On top of a toy's body sits a dummy control knob, there for looks, which a child presses in by hand and which must not shake out or be picked off in play. It stands on a round raised seat 17 mm across, with a central hole 5.35 mm wide at the top, narrowing to 5.2 mm, 7.9 mm deep and open below. The toy is used indoors by children from eight and may get wet; 60,000 knobs a year are needed.

A press-in knob that stays put calls for a snap, so head and stem are one ABS moulding.

The 15 mm head leaves a 1 mm rim of the seat in view. Its edge is rounded, and a shallow slot makes it look like a fastener.

The 5 mm stem is split over its whole length by a slot that narrows from 1.9 mm at the tip to 1.55 mm at the head. Each half is 1.7 mm thick at its root and has a barb that stands out 0.45 mm, just past the hole's lower end. The barbs are 2.2 mm wide. With flat outer faces, 6.2 mm across, their corners would meet the round hole first: to pass it, each half would bend in by 0.75 mm over 8 mm. The outer face of its D-shaped section lies 1.01 mm from the neutral axis: 3 × 1.01 × 0.75 / 64 = 3.6% strain, where ABS takes about 2% for a single fitting. The tips would also have to move in by 1.03 mm each, and the slot gives them only 0.95 mm.

Such a stem could crack or stay bent when it is pressed in, so the barbs' outer faces are rounded about the stem's axis, to 5.9 mm across. Their corners still meet the hole first, but each half bends in by only 0.39 mm: 3 × 1.01 × 0.39 / 64 = 1.8% strain. The tips stay apart, and each barb still catches by 0.35 mm.

The barbs' upper faces are square, so a pull on the head does not cam them inward. Two slides form the room between head and barbs.

CAD program (CadQuery, mm):

```python
"""Button. A slotted plug whose split stem snaps into the hole of its seat."""

import cadquery as cq

DRAFT = 1
LOCK_HEAD = 3.6
BUTTON_D = 15
BUTTON_STEM, BUTTON_BARB_WIDTH, BUTTON_GRIP = 5, 2.2, 8

r, tip = BUTTON_STEM / 2, -BUTTON_GRIP - 2
barb = [(r - 0.8, -BUTTON_GRIP), (r + 0.6, -BUTTON_GRIP), (r + 0.6, -BUTTON_GRIP - 0.5), (r - 0.3, tip), (r - 0.8, tip)]

button = (
    cq.Workplane("XZ")
    .polyline([(0, LOCK_HEAD), (BUTTON_D / 2 - 0.8, LOCK_HEAD), (BUTTON_D / 2, 0), (r, 0), (r - 0.1, tip), (0, tip)])
    .close()
    .revolve(360, (0, 0, 0), (0, 1, 0))
    .faces(">Z")
    .edges()
    .fillet(2.4)
)

split = cq.Workplane("XY", origin=(0, 0, tip)).rect(2 * 0.95, 2 * (r + 1)).extrude(-tip, taper=DRAFT)
button = button.cut(split)

for side in (1, -1):
    button = button.union(
        cq.Workplane("XZ")
        .polyline([(side * x, z) for x, z in barb])
        .close()
        .extrude(BUTTON_BARB_WIDTH / 2, both=True)
    )

# rounds the barbs' outer faces, so that their corners pass the hole
ring = cq.Workplane("XY", origin=(0, 0, tip)).circle(r + 1).circle(r + 0.45).extrude(1 - BUTTON_GRIP - tip)
button = button.cut(ring)

slot = cq.Workplane("XY", origin=(0, 0, LOCK_HEAD)).rect(2 * BUTTON_D, 2 * 0.8).extrude(2.2 - LOCK_HEAD, taper=3)
button = button.cut(slot)

result = button
```
